An aluminium gutter, 1.5 mm thick in the wall, runs across the foot of a window frame. Both its ends must be closed watertight. Sizes in mm: up from the unit's underside, out from the frame's outer face.
- Gutter: face 22 out; top wall 44.6 up at the frame, falling to 41.9 at the face. A back upstand 8.5 high stands 3.8 behind the frame's face.
- Timber: rebated 4 deep and 9 high for that upstand.
- The closure stands at least 5 above the top wall, as a dam for water from the upright cladding. That cladding starts 46 up and 2.5 in from the unit's side.
- The gutter ends 1.5 short of the unit's side, and nothing may pass that side.
- Silicone seals the closure to the timber.
- White, outdoors; 10,000 a year, left and right together.

A flat plate does the whole job, and being flat it serves either end. It is blanked from 1.5 mm aluminium 5052-H32, which welds well, matches the gutter's wall and just fills the space to the unit's side. It is welded on before powder coating, so no joint in the gutter itself depends on sealant.

The plate is 51 mm high, at least 6 mm above the top wall, which makes the dam. Its front edge is flush with the gutter's face. Its back edge stands 0.1 mm off the timber for the silicone. At the foot it steps back by 3.9 mm, up to 8.5 mm, and so closes the end of the upstand inside the timber's rebate. The upright cladding stands 1 mm inside the plate, so its water lands inside the dam. All corners are rounded to 0.8 mm.

The part in CadQuery (millimetres):

```python
"""Sill cap.

X runs up from the unit's underside, Y outward from the frame's room face; the frame's outer face is at Y = 108.
"""

import cadquery as cq

DEPTH = 130
TIMBER = 108
FACE = 45
GLUE = 0.1
DRIP_W, DRIP_H = 4, 9  # the frame's timber is rebated this deep and this high over the gutter's upstand
WALL = 1.5
TRAY_Z = 3.5
HEEL_GAP = 0.2
HEEL_Y = TIMBER + HEEL_GAP
TRAY_Y, UPSTAND = HEEL_Y - DRIP_W, DRIP_H - 0.5
DAM = 6
CAP_Y = TIMBER + GLUE
CAP_R = 0.8


def cap_outline(top, bottom=-TRAY_Z, heel=()):
    """Corners (height, y) of the cap of a gutter whose top wall starts at this height."""
    return [(bottom, DEPTH), *(heel or [(bottom, CAP_Y)]), (top + DAM, CAP_Y), (top + DAM, DEPTH)]


SILL_CAP = cap_outline(FACE, 0, [(0, TRAY_Y), (UPSTAND, TRAY_Y), (UPSTAND, CAP_Y)])

result = (
    cq.Workplane("XY")
    .polyline(SILL_CAP)
    .close()
    .extrude(WALL)
    .edges("|Z")
    .fillet(CAP_R)
)
```
